Needed at 60,000 a year: the rotor of a pool cleaner's pump, which must move about 4 m³/h equally well in both directions of rotation. It sits on a 3.175 mm motor shaft whose flat leaves 2.7 mm and runs from z 121 to a shoulder at z 136, measured from the pool floor; above the shoulder are an M2.5 thread, a washer and a nut. Water enters from below through a 44 mm opening in a plate whose top is at z 118, and leaves outward into a drum of 55 mm radius. A fixed pin above ends at z 141.3. The torque is 0.056 N m at 1,130 rpm and 0.09 N m at its peak. Fine sand and chlorinated water pass through.

Curved vanes would favour one direction, so the six vanes are straight and radial. They hang under a 2 mm disc, 46 mm across, and run 1 mm above the intake plate. Inside 19 mm radius their lower edges rise by nearly 6 mm toward the hub.

The shaft's flat is the critical place. The long bore has draft toward both ends and only 5 mm is straight. If that length alone took the peak torque, the pressure at the edge of the flat would be 3 x 90 / (5 x 1.13²) = 42 MPa. I therefore use polypropylene with 30% glass, which also takes up hardly any water.

The hub ends level with the shaft's shoulder. The washer seats on metal, and the nut can't squeeze the plastic or push the hub down. All vanes draw downward from the disc, so a simple two-part mould with pins for the bore will do.

The model, in build123d:

```python
"""Impeller. Straight radial vanes under a disc: it pumps alike both ways."""

import math
from build123d import *

DRAFT, RIB_DRAFT = 1, 0.6
LAND_LENGTH = 5  # of a long cored bore, without draft
IMPELLER_D = 46
VANES = 6
IMPELLER_Z = (119, 136)
EYE_R, EYE_RISE = 19, 6  # from that radius inward the vanes' lower edges rise from the intake
HUB_Z = 121
SHAFT = 3.175
SHAFT_FLAT = 2.7


def outline(corners, grow=0, plane=Plane.XY):
    """Straight sides with round corners (u, v, radius), counter-clockwise, moved out by grow."""
    points, edges, ends = [Vector(u, v) for u, v, _ in corners], [], []
    for k, point in enumerate(points):
        a, b = (point - points[k - 1]).normalized(), (points[(k + 1) % len(points)] - point).normalized()
        turn = math.atan2(a.cross(b).Z, a.dot(b))
        out = Vector((a + b).Y, -(a + b).X).normalized()
        point = point + out * (grow / math.cos(turn / 2))
        radius = max(corners[k][2] + math.copysign(1, turn) * grow, 0.2) if corners[k][2] else 0
        reach = radius * abs(math.tan(turn / 2))
        ends.append((point - a * reach, point - out * math.copysign(radius, turn) * (1 / math.cos(turn / 2) - 1), point + b * reach))
    for k, (start, middle, end) in enumerate(ends):
        if corners[k][2]:
            edges.append(Edge.make_three_point_arc(start, middle, end))
        edges.append(Edge.make_line(end, ends[(k + 1) % len(ends)][0]))
    return plane * Wire(edges)


def box(x0, x1, y0, y1, radius=0):
    (x0, x1), (y0, y1) = sorted((x0, x1)), sorted((y0, y1))
    return [(x0, y0, radius), (x1, y0, radius), (x1, y1, radius), (x0, y1, radius)]


def drafted(corners, start, end, draft=DRAFT, grow=0, plane=Plane.XY):
    """An outline drawn from start to end along the plane's normal, narrowing as it goes."""
    if not draft:
        return Solid.extrude(Face(outline(corners, grow, plane.offset(start))), plane.z_dir * (end - start))
    loss = abs(end - start) * math.tan(math.radians(draft))
    return Solid.make_loft([outline(corners, grow, plane.offset(start)), outline(corners, grow - loss, plane.offset(end))], ruled=True)


def post(d, start, end, draft=RIB_DRAFT):
    """A round boss or hole along z, d across at its end and wider toward its start."""
    plane, height = Plane((0, 0, start), x_dir=(1, 0, 0), z_dir=(0, 0, end - start)), abs(end - start)
    return Solid.make_cone(d / 2 + height * math.tan(math.radians(draft)), d / 2, height, plane) if draft else Solid.make_cylinder(d / 2, height, plane)


def profile(*points):
    """A half section (r, z) to be revolved about z."""
    return Face(Wire.make_polygon([(r, 0, z) for r, z in points]))


def waisted(d, low, high):
    """Half section of a cored bore: straight in the middle, drafted toward both ends, with a lead-in at each."""
    r, run = d / 2, (high - low - LAND_LENGTH) / 2
    end = [(0, 0), (r + 0.35, 0), (r + lean(run - 0.3, RIB_DRAFT), 0.3), (r, run)]
    return profile(*((u, low + v) for u, v in end), *((u, high - v) for u, v in end[::-1]))


def lean(height, draft=DRAFT):
    return height * math.tan(math.radians(draft))


SIDE_VIEW = Plane((0, 0, 0), x_dir=(-1, 0, 0), z_dir=(0, 1, 0))  # u = -x, v = z, normal +y

low, top = IMPELLER_Z
vane = [(-30, low, 0), (-EYE_R, low, 0), (-3, low + EYE_RISE, 0), (-3, top, 0), (-30, top, 0)]
run, x = (top - HUB_Z - LAND_LENGTH) / 2, SHAFT_FLAT - SHAFT / 2
flat = [(-x - lean(run, RIB_DRAFT), HUB_Z, 0), (3, HUB_Z, 0), (3, top, 0), (-x - lean(run, RIB_DRAFT), top, 0), (-x, top - run, 0), (-x, HUB_Z + run, 0)]
with BuildPart() as impeller:
    add(post(IMPELLER_D, top, top - 2))
    add(post(7.6, top - 2, HUB_Z))
    with PolarLocations(0, VANES):
        add(drafted(box(2, IMPELLER_D / 2 - 0.2, -1.1, 1.1), top - 2, low - 1, RIB_DRAFT) & drafted(vane, -2, 2, 0, plane=SIDE_VIEW))
    add(Solid.revolve(waisted(SHAFT + 0.01, HUB_Z, top), 360, Axis.Z) & drafted(flat, -3, 3, 0, plane=SIDE_VIEW), mode=Mode.SUBTRACT)  # D bore, snug on the shaft and its flat

result = impeller.part
```
